At the front of a six-slot stator, wire must turn from slot to slot without touching steel or straying toward the rotor. The stack is 33.44 mm outside and 16.8 mm in bore, with teeth 3.8 mm wide, slot mouths of 2 mm and slot backs 14.5 to 15.1 mm from the axis; 0.25 mm film lines the slots and ends 0.15 mm below the stack's face. A needle winds 32 turns of 0.54 mm wire on each tooth, between 9.9 and 13.15 mm from the axis and 3 mm high, and the motor's end shield stands 5 mm in front of the stack. The rotor is 16 mm across, the winding may reach class 155 temperatures for short times, and 20,000 stators are wound a year.

Wire pulled over a punched edge loses its enamel, so a 1 mm plate covers the stack's face and overhangs the slots' sides by 0.3 mm. That also covers the end of the 0.25 mm film.

Each tooth has two upright guards, 1 mm thick, that stand 0.15 mm clear of the winding. The inner one keeps the turns from the rotor and the outer one from the case. They rise to 4.2 mm: the plate, 3 mm of wire and a little over, still 0.8 mm short of the shield. The plate's 17.4 mm bore stays behind the stator's own, so the former can't touch the rotor.

Six tongues, 2.5 mm long, enter the backs of the slots, where they take least room from the wire. They centre and clock the former until the coils hold it.

It is moulded in glass-filled nylon for stiffness under wire tension. Guards and tongues all point along the axis with 0.5 degrees of draft, so a plain two-part mould makes it.

The model, in CadQuery:

```python
"""Front coil former. An end plate on z = 0 with guards for the end turns above it and six tongues below."""

import math
import cadquery as cq

SLOTS, FIRST_TOOTH = 6, 30
STATOR_BORE = 16.8
TOOTH_W = 3.8
TOOTH_ROOT = 14.4
SLOT_FLOOR = 9.35
SLOT_ROOF = 14.75
SLOT_MOUTH = 2
FORMER_D, FORMER_BORE, FORMER_T, MOULD_DRAFT = 32.4, 17.4, 1, 0.5
LINING, BACK_LINING = 0.3, 1.25  # how far the formers overhang a slot's sides and its back
TONGUE_WING, TONGUE_L = 1, 2.5  # six tongues in the backs of the slots centre and clock each former
GUARD_T, GUARD_H, GUARD_PLAY, INNER_GUARD_W, OUTER_GUARD_W = 1, 4.2, 0.15, 4.6, 7.6
COIL_FROM = 9.9
COIL_TO = 13.15


def polar(r, degrees):
    return r * math.cos(math.radians(degrees)), r * math.sin(math.radians(degrees))


def slot_corners(inset, mouth, back=None):
    """Half a stator slot that lies along +x, from the mouth to the yoke; inset: the lining's thickness, and back: that at the yoke."""
    c, s = polar(1, 180 / SLOTS)
    side, root, floor, roof = TOOTH_W / 2 + inset, TOOTH_ROOT - (back or inset), SLOT_FLOOR + inset, SLOT_ROOF - (back or inset)
    return [(floor, mouth / 2), (floor, (floor * s - side) / c), (root * c + side * s, root * s - side * c), (roof, (root - roof * c) / s)]


def mirrored(half):
    return [(x, -y) for x, y in half] + half[::-1]


def open_slot(inset, mouth, back=None):
    """A whole slot, with its mouth run out into the bore."""
    return mirrored([(STATOR_BORE / 2 - 1, mouth / 2), *slot_corners(inset, mouth, back)])


def guards(r, width):
    """A ring of guards on the plate, one at each tooth."""
    return (
        cq.Workplane("XY", origin=(0, 0, FORMER_T))
        .polarArray(r, FIRST_TOOTH, 360, SLOTS)
        .rect(GUARD_T, width)
        .extrude(GUARD_H - FORMER_T, taper=MOULD_DRAFT)
    )


inner, outer = (cq.Vector(slot_corners(LINING, SLOT_MOUTH, back)[-1]) for back in (BACK_LINING, LINING))
wing = cq.Vector(polar(TONGUE_WING, 90 + 180 / SLOTS))
tongue_half = [(p.x, p.y) for p in (inner, inner + wing, outer + wing, outer)]

# A tongue narrows by the mould's draft towards its tip
tongue_root = cq.Wire.makePolygon([cq.Vector(x, y, 0) for x, y in mirrored(tongue_half)], close=True)
tongue_tip = tongue_root.offset2D(-TONGUE_L * math.tan(math.radians(MOULD_DRAFT)), "intersection")[0]
tongue = cq.Workplane(obj=cq.Solid.makeLoft([tongue_root, tongue_tip.translate(cq.Vector(0, 0, -TONGUE_L))], True))

slot = (
    cq.Workplane("XY")
    .polyline(open_slot(LINING, SLOT_MOUTH + 2 * GUARD_PLAY, BACK_LINING))
    .close()
    .extrude(FORMER_T)
)

former = cq.Workplane("XY").circle(FORMER_D / 2).circle(FORMER_BORE / 2).extrude(FORMER_T)
for i in range(SLOTS):
    turn = (0, 0, 0), (0, 0, 1), i * 360 / SLOTS
    former = former.cut(slot.rotate(*turn)).union(tongue.rotate(*turn))

former = former.union(guards(COIL_FROM - GUARD_PLAY - GUARD_T / 2, INNER_GUARD_W))
former = former.union(guards(COIL_TO + GUARD_PLAY + GUARD_T / 2, OUTER_GUARD_W))

result = former
```
